When the jaws of a water-driven toy gripper meet their object, the water left over pushes this plunger back against a spring. All lengths run from the nose of its rubber seal with the piston home. The seal, 6.5 mm long, is stretched over the plunger's head: its cavity starts at 2 mm, is 7.6 mm wide from 2.8 to 4.3 mm, and narrows to a 5.8 mm neck. The barrel's bore is 12 mm, and a cap closes it at 38.6 mm with a 4.9 mm guide hole that runs on to 46.1 mm. The spring, 10.4 mm outside and 8.6 mm inside, pushes with 15 to 22 N and must not be crushed solid, so travel has to end after 13 mm, even at 3 bar. We need 50,000 a year, for use in water with silicone oil.

Three jobs lie on one axis: hold the seal, seat the spring and end the stroke. One ABS moulding does all three. It is split along its stem, so head, flange and ribs come out without slides.

The head fills the seal's cavity, and the step at its neck keeps the seal on. Behind it a flange 11.4 mm across and 1.2 mm thick backs the rubber with 0.3 mm to the bore, and gives the spring's whole ring a seat. A 4.2 mm stem runs through the cap's hole and keeps the plunger straight.

Crossed ribs inside the spring end 25.6 mm from the nose. They meet the cap after 38.6 − 25.6 = 13 mm, before the coils close. At 3 bar the water pushes with 34 N and the spring takes 22, so the ribs carry only 12 N. The wider rib measures 7.6 mm, and 7.8 mm across its corners, which leaves 0.4 mm to the spring on each side.

The part in FreeCAD (millimetres):

```python
"""Buffer plunger. Its ribs meet the barrel's cap before the spring is solid; z = 0 is the nose of its rubber seal."""

import FreeCAD as App
import Part
from FreeCAD import Vector

MASTER_BORE = 12
MASTER_BARREL = 39
CAP_LENGTH = 6.5  # of the rubber seal
FLANGE_T = 1.2
KNOB_FROM, KNOB_TO = 2, 4.3  # the plunger's head inside its rubber seal
BUFFER_STROKE = 13
BUFFER_REST = 0.4  # from the barrel's origin to the seal's nose, with the piston home
GRIP_STEM_D = 4.4


def turned(*profile):
    """A solid of revolution about the z axis, from corners (r, z)."""
    points = [Vector(r, 0, z) for r, z in profile]
    face = Part.Face(Part.makePolygon(points + points[:1]))
    return face.revolve(Vector(0, 0, 0), Vector(0, 0, 1), 360)


def piston_head(bore):
    """The knob that the rubber seal is stretched over, and the flange behind it; z = 0 is the seal's nose."""
    flange, knob, neck, back = bore / 2 - 0.3, bore / 2 - 2.2, bore / 2 - 3.1, CAP_LENGTH + FLANGE_T
    return turned((0, KNOB_FROM), (knob - 0.6, KNOB_FROM + 0.04), (knob, KNOB_FROM + 0.8), (knob, KNOB_TO), (neck, KNOB_TO), (neck, CAP_LENGTH),
                  (flange, CAP_LENGTH + 0.05), (flange, back - 0.05), (0, back + 0.05))


stop = MASTER_BARREL - BUFFER_REST - BUFFER_STROKE
start = CAP_LENGTH + 0.5
top = MASTER_BARREL + 7.5

ribs = [
    Part.makeBox(7.6, 1.6, stop - start, Vector(-3.8, -0.8, start)),
    Part.makeBox(1.6, 6, stop - start, Vector(-0.8, -3, start)),
]

stem = Part.makeCylinder(GRIP_STEM_D / 2 - 0.1, top - start, Vector(0, 0, start))
stem = stem.makeFillet(0.8, [e for e in stem.Edges if abs(e.CenterOfMass.z - top) < 0.01])

result = piston_head(MASTER_BORE).multiFuse(ribs + [stem]).removeSplitter()
Part.show(result)
```
